A robot's forearm may turn 160 degrees each way and must then be stopped softly within another 35 degrees, if control fails. An 8 mm steel pin stands in the first link at 44.5 mm from the elbow's axis. The forearm has a track above it on the same radius, 10 mm wide, with 225 degrees between the centres of its round ends; its roof is 12.5 mm above the smooth lid of the first link. The pin ends 6.5 mm above that lid, and the track's ends start at 7 mm; below them a groove of the same width runs all round, so that the pin passes under them. The part that this brief asks for lies in that track and takes 7.6 J between pin and track end. The reducer stands 35 N m for a moment. It must shed no hard particles, and 150 are needed each year.

A pad fixed to the forearm would have to fit between the pin's two end positions, 40 degrees apart. Less the pin, that leaves about 23 mm of rubber, too short to give way by the 18 mm that the stop needs. So the buffer is a loose arc that the pin pushes round to whichever end applies.

It spans 120 degrees on the 44.5 mm radius, about 93 mm between its end centres. In the 225 degree track this lets the elbow turn 163.5 degrees each way before the rubber is squeezed.

The section is 8 x 12 mm. Its height lets the pin push the lower part while the track's end holds the upper 5 mm. It leaves 1 mm on each side and 0.5 mm above, because squeezed polyurethane swells. The room above is used up after about 10 degrees; from there the rubber rubs on lid and roof and can only widen, to some 9.5 mm. By estimate it shortens by 23 degrees; 7.6 J over 0.40 rad is 19 N m on average. A force that rises evenly peaks at twice that, 38 N m. It goes from the pin straight into the forearm; the reducer carries only what brakes the motor's rotor, and the motor's own push. Rotor, hub and wave generator have about 0.00002 kg m2, which at 50 to 1 counts as 0.05 kg m2 at the elbow. 7.6 J at 360 degrees per second means 0.385 kg m2 in all, so the rotor's share of the peak is 38 x 0.05 / 0.385 = 5 N m. Even with the motor's peak of 18 N m on top, the reducer sees about 23 N m of the 35 that it stands. The peak has to be tested.

It is milled from TPU sheet of 95 Shore A, which needs no mould. Its ends are round, like the track's.

The model, in CadQuery:

```python
"""Elbow buffer. Lies on the first link's lids."""

import math

import cadquery as cq

ELBOW_PIN_R = 44.5
ELBOW_ARC = 120
STOP_ARC_H = 12
STOP_ARC_W = 8


def polar(r, angle, along=0):
    """Point at r and angle, moved along the tangent."""
    a = math.radians(angle)
    return (
        r * math.cos(a) - along * math.sin(a),
        r * math.sin(a) + along * math.cos(a),
    )


def arc_slot(z, r, middle, span, width):
    """span: between the centres of its round ends."""
    start, end = middle - span / 2, middle + span / 2
    inner, outer = r - width / 2, r + width / 2
    return (
        cq.Workplane("XY", origin=(0, 0, z))
        .moveTo(*polar(outer, start))
        .threePointArc(polar(outer, middle), polar(outer, end))
        .threePointArc(polar(r, end, width / 2), polar(inner, end))
        .threePointArc(polar(inner, middle), polar(inner, start))
        .threePointArc(polar(r, start, -width / 2), polar(outer, start))
        .close()
    )


buffer = arc_slot(0, ELBOW_PIN_R, 0, ELBOW_ARC, STOP_ARC_W).extrude(STOP_ARC_H)

result = buffer
```
